In a toy's gearbox this gear takes the drive from a motor at 2,400 rpm, turns it through a right angle, and passes it at 480 rpm to a 48-tooth acetal gear that must run at 80. Measured from its own axis and from the motor shaft's plane, which crosses that axis squarely, the motor's acetal pinion (module 0.5, 8 teeth, 20 degrees, shift +0.4) has teeth from 8.9 to 13.9 mm out; the 48-tooth gear (shift -0.4) lies 14 mm away with its face from -0.2 to +2.4 mm, and its 4.8 mm hub runs along the whole space. The gear turns on a fixed 1.5 mm steel pin between two walls at -4.7 and +4.7 mm, with a drop of oil, and sees 8.3 N at the slow mesh when a child pushes the toy along. Beside the motor's pinion, from 9.5 mm out, the wall at -4.7 carries a pad that backs the gear's rim, with its face at -4.1 mm.

The speeds ask for 5 to 1 and then 6 to 1, so I need 40 crown teeth and an 8-tooth pinion, and I mould them as one piece. PA6 runs well against the acetal of both mates.

The hub of the slow gear leaves a radius of 14 - 2.4 = 11.6 mm. The disc is 11.2, with crown teeth from 9.9 to 11.1. Each tooth is cut as the rack that rolls on the pinion at that radius, so it changes along its length, and it is lower at the inside, where the pinion's base circle limits contact.

The pinion runs from the disc to +4.4 mm and covers the slow gear's whole face. A short boss behind the disc takes the thrust, since the crown mesh pushes the gear away from the motor's pinion. The disc's back is at -4.0 mm, 0.1 clear of the pad, which stops the rim if the push tips it. Overall it is 9.08 mm long between walls 9.4 apart, so it can't bind. The bore is straight, 1.56 mm, so that the gear doesn't rock.

CAD program (FreeCAD, mm):

```python
"""Crown gear."""

import FreeCAD as App
import Part
from FreeCAD import Vector
from math import acos, cos, degrees, pi, radians, sin, tan

SNUG = 0.06
MODULE = 0.5
PINION_TEETH = 8
CROWN_TEETH = 40
SHIFT, PINION_ADDENDUM, DEDENDUM, PRESSURE_ANGLE, BACKLASH = 0.4, 0.9, 1.3, 20, 0.08
CROWN_RATIO = CROWN_TEETH / PINION_TEETH
CROWN_IN, CROWN_OUT, CROWN_TIP, CROWN_FACE, CROWN_T = 9.9, 11.1, -1.68, -2.8, 1.2  # radii, and places along its pin
CROWN_FLOAT = 0.3
GEAR_PIN_D = 1.5
CHEEK_IN = 4.7


def polar(r, angle, z=0):
    return Vector(r * cos(radians(angle)), r * sin(radians(angle)), z)


def half_tooth(teeth, shift, r):
    """Half the angle, in radians, that an involute tooth spans at radius r."""
    a = radians(PRESSURE_ANGLE)
    base = MODULE * teeth / 2 * cos(a)
    b = acos(min(1, base / r))
    return (pi / 2 + 2 * shift * tan(a) - BACKLASH / 2 / MODULE) / teeth + tan(a) - a - tan(b) + b


def gear_outline(teeth, shift, addendum, z):
    """Involute spur teeth, one of them on +x."""
    pitch = MODULE * teeth / 2
    root, tip = pitch + MODULE * (shift - DEDENDUM), pitch + MODULE * (shift + addendum)
    low = max(root, pitch * cos(radians(PRESSURE_ANGLE)))
    radii = [low + (tip - low) * f for f in (0, 0.15, 0.4, 0.7, 1)]
    half = [degrees(half_tooth(teeth, shift, r)) for r in radii]
    edges = []
    for k in range(teeth):
        a, step = k * 360 / teeth, 360 / teeth
        sides = []
        for way in (-1, 1):
            side = []
            if low > root:
                side.append(Part.makeLine(polar(root, a + way * half[0], z), polar(low, a + way * half[0], z)))
            flank = Part.BSplineCurve()
            flank.interpolate([polar(r, a + way * h, z) for r, h in zip(radii, half)])
            side.append(flank.toShape())
            sides.append(side)
        top = Part.makeLine(polar(tip, a - half[-1], z), polar(tip, a + half[-1], z))
        gap = Part.Arc(polar(root, a + half[0], z), polar(root, a + step / 2, z), polar(root, a + step - half[0], z)).toShape()
        edges += sides[0] + [top] + sides[1][::-1] + [gap]
    return Part.Face(Part.Wire(edges))


def crown_tooth(r):
    """A crown tooth's section at radius r: the rack that rolls on the motor's pinion there, as tall as its root and base circles allow."""
    rolling, base = r / CROWN_RATIO, MODULE * PINION_TEETH / 2 * cos(radians(PRESSURE_ANGLE))
    slope, tip = tan(acos(base / rolling)), min(CROWN_TIP, -base**2 / rolling)
    half = rolling * (pi / PINION_TEETH - half_tooth(PINION_TEETH, SHIFT, rolling)) - BACKLASH / 2
    top, foot = (half - slope * (z + rolling) for z in (tip, CROWN_FACE))
    points = [(-foot, CROWN_FACE), (foot, CROWN_FACE), (top, tip), (-top, tip), (-foot, CROWN_FACE)]
    return Part.makePolygon([Vector(r, y, z) for y, z in points])


def make_crown_gear():
    thrust, end, back = 0.02 - CHEEK_IN, CHEEK_IN - CROWN_FLOAT, CROWN_FACE - CROWN_T
    disc = Part.makeCylinder(CROWN_OUT + 0.1, CROWN_T, Vector(0, 0, back))
    boss = Part.makeCone(1.9, 2, back - thrust, Vector(0, 0, thrust))
    tooth = Part.makeLoft([crown_tooth(r) for r in (CROWN_IN, (CROWN_IN + CROWN_OUT) / 2, CROWN_OUT)], True, True)
    teeth = [tooth.rotated(Vector(0, 0, 0), Vector(0, 0, 1), k * 360 / CROWN_TEETH) for k in range(CROWN_TEETH)]
    pinion = gear_outline(PINION_TEETH, SHIFT, PINION_ADDENDUM, CROWN_FACE).extrude(Vector(0, 0, end - CROWN_FACE))
    gear = disc.multiFuse([boss, pinion] + teeth)

    # a straight bore, so that it doesn't rock
    r, lead = (GEAR_PIN_D + SNUG) / 2, 0.1
    gear = gear.cut(Part.makeCylinder(r, end - thrust, Vector(0, 0, thrust)))
    for mouth, way in ((thrust, 1), (end, -1)):
        gear = gear.cut(Part.makeCone(r + lead, r, lead, Vector(0, 0, mouth), Vector(0, 0, way)))
    return gear


result = make_crown_gear()
Part.show(result)
```
